- This is the seat on which a robot arm is bolted, at the head of a steel column.
- Datum: the arm's axis, with x toward the work.
- Above: the arm's round foot, 149 mm across, with four 8.5 mm holes on a 132 mm circle at 45° to x. Two 8 mm dowels at y = +60 and -60 mm place it; they stand 4 mm into the foot and are 12 mm long.
- Below: a steel tube of 101.6 mm outside diameter, centred, and a 5 mm steel rib along +x, whose top edge ends 102.8 mm from the axis. Both are welded on.
- The arm's bolts are M8, with their nuts underneath.
- Load: 150 N m of tipping from any side.
- 300 a year, indoors.

Everything here is flat, so I cut it by laser from S235, which welds to the column. The rib's top edge ends at 102.8 mm, so a 210 mm square just covers it, and the foot lies well inside.

Tipping across a diagonal loads one bolt most: 150 / 0.132 = 1,140 N. That bolt pulls 15.2 mm outside the tube's wall. If a strip 40 mm wide carries it, 10 mm of plate sees 1,140 x 15.2 / 667 = 26 MPa, which leaves plenty for stiffness.

The bolts pass through 9 mm holes, because they only clamp. Position comes from the dowels, so their two holes are drilled and reamed to 8 mm in a jig; a laser-cut hole would not hold them. They go right through, and 8 mm of each dowel sits in the plate. The corners are rounded to 6 mm and the edges tumbled, as hands reach under here for the nuts.

The model, in CadQuery:

```python
"""Top plate."""

import cadquery as cq

FOOT_PCD = 132
FOOT_DOWEL_D = 8
FOOT_DOWEL_R = 60
PLATE_T, TOP_PLATE = 10, 210
CLEAR = {2: 2.4, 3: 3.4, 4: 4.5, 5: 5.5, 6: 6.6, 8: 9}

result = (
    cq.Workplane("XY")
    .rect(TOP_PLATE, TOP_PLATE)
    .extrude(PLATE_T)
    .edges("|Z")
    .fillet(6)
    .faces(">Z")
    .workplane(origin=(0, 0, PLATE_T))
    .polarArray(FOOT_PCD / 2, 45, 360, 4)
    .hole(CLEAR[8])
    .faces(">Z")
    .workplane(origin=(0, 0, PLATE_T))
    .pushPoints([(0, FOOT_DOWEL_R), (0, -FOOT_DOWEL_R)])
    .hole(FOOT_DOWEL_D)
)
```
